- First gear of a small gearmotor, on the motor's own shaft.
- Datum: the motor's front face, distances along its shaft.
- The shaft is plain steel, 2 mm, and ends at 9.5.
- It drives a 24-tooth crown gear whose axis crosses the shaft's at 15.15. The face teeth lie 5.9 to 7.3 from that axis, and the ratio is 3:1.
- Module 0.5, pressure angle 20 degrees; the crown gear is cut for a mating profile shift of +0.3.
- The crown gear's own hub, radius 2.9, limits the length.
- 9600 rpm free; 1.7 N mm stalled.
- 20,000 a year, running in grease.

A 3:1 ratio to 24 teeth makes this an 8-tooth gear, only 5.25 across its tips. Moulded acetal runs quietly at 9600 rpm, and the load is small: 1.7 N mm at a 2 mm radius is under 1 N.

With so few teeth, the wall between root and bore is the problem. The profile shift of +0.3 lifts the roots and leaves 0.55 mm, where an unshifted gear would have 0.4. It also reduces undercut.

The bore is 1.94, to be held within ±0.035, so it grips the plain shaft at both limits without a key. A small countersink leads the shaft in.

The gear is 4 mm long. Pressed on flush with the shaft's end, it spans 5.5 to 9.5 from the motor. That covers the whole ring of face teeth, with some length over at both ends, and stays 2.8 clear of the crown gear's hub.

The part in FreeCAD (millimetres):

```python
"""Pinion. z = 0 is its end toward the motor, 5.5 from the motor's front face; z points to the shaft's tip."""

import FreeCAD as App
import Part
from FreeCAD import Vector
from math import acos, cos, degrees, pi, radians, sin, tan

PIN_TIGHT = 1.94
MODULE, PRESSURE, ADDENDUM, DEDENDUM, BACKLASH, SHIFT = 0.5, radians(20), 0.95, 1.25, 0.1, 0.3
MOTOR_TEETH = 8
PINION_L = 4


def polar(r, angle):
    return Vector(r * cos(radians(angle)), r * sin(radians(angle)), 0)


def spur_teeth(teeth, shift=0):
    """An involute wheel with a tooth on +x."""
    pitch_r = MODULE * teeth / 2
    base_r, tip_r, root_r = pitch_r * cos(PRESSURE), pitch_r + MODULE * (ADDENDUM + shift), pitch_r - MODULE * (DEDENDUM - shift)
    foot_r = max(base_r, root_r)

    def half_tooth(r):
        roll = acos(min(base_r / r, 1))
        return degrees((pi / 2 + 2 * shift * tan(PRESSURE)) / teeth - BACKLASH / 4 / pitch_r + tan(PRESSURE) - PRESSURE - tan(roll) + roll)

    edges = []
    for k in range(teeth):
        at, step = 360 * k / teeth, 360 / teeth
        for hand in (-1, 1):
            edges.append(Part.Arc(*(polar(r, at + hand * half_tooth(r)) for r in (foot_r, (foot_r + tip_r) / 2, tip_r))).toShape())
            if foot_r > root_r:
                edges.append(Part.makeLine(*(polar(r, at + hand * half_tooth(foot_r)) for r in (root_r, foot_r))))
        edges.append(Part.makeLine(polar(tip_r, at - half_tooth(tip_r)), polar(tip_r, at + half_tooth(tip_r))))
        edges.append(Part.makeLine(polar(root_r, at + half_tooth(foot_r)), polar(root_r, at + step - half_tooth(foot_r))))
    return Part.Face(Part.Wire(Part.sortEdges(edges)[0]))


pinion = spur_teeth(MOTOR_TEETH, SHIFT).extrude(Vector(0, 0, PINION_L))
pinion = pinion.cut(Part.makeCylinder(PIN_TIGHT / 2, PINION_L))
pinion = pinion.cut(Part.makeCone(PIN_TIGHT / 2 + 0.2, PIN_TIGHT / 2, 0.2 / tan(radians(60 / 2))))

result = pinion
Part.show(result)
```
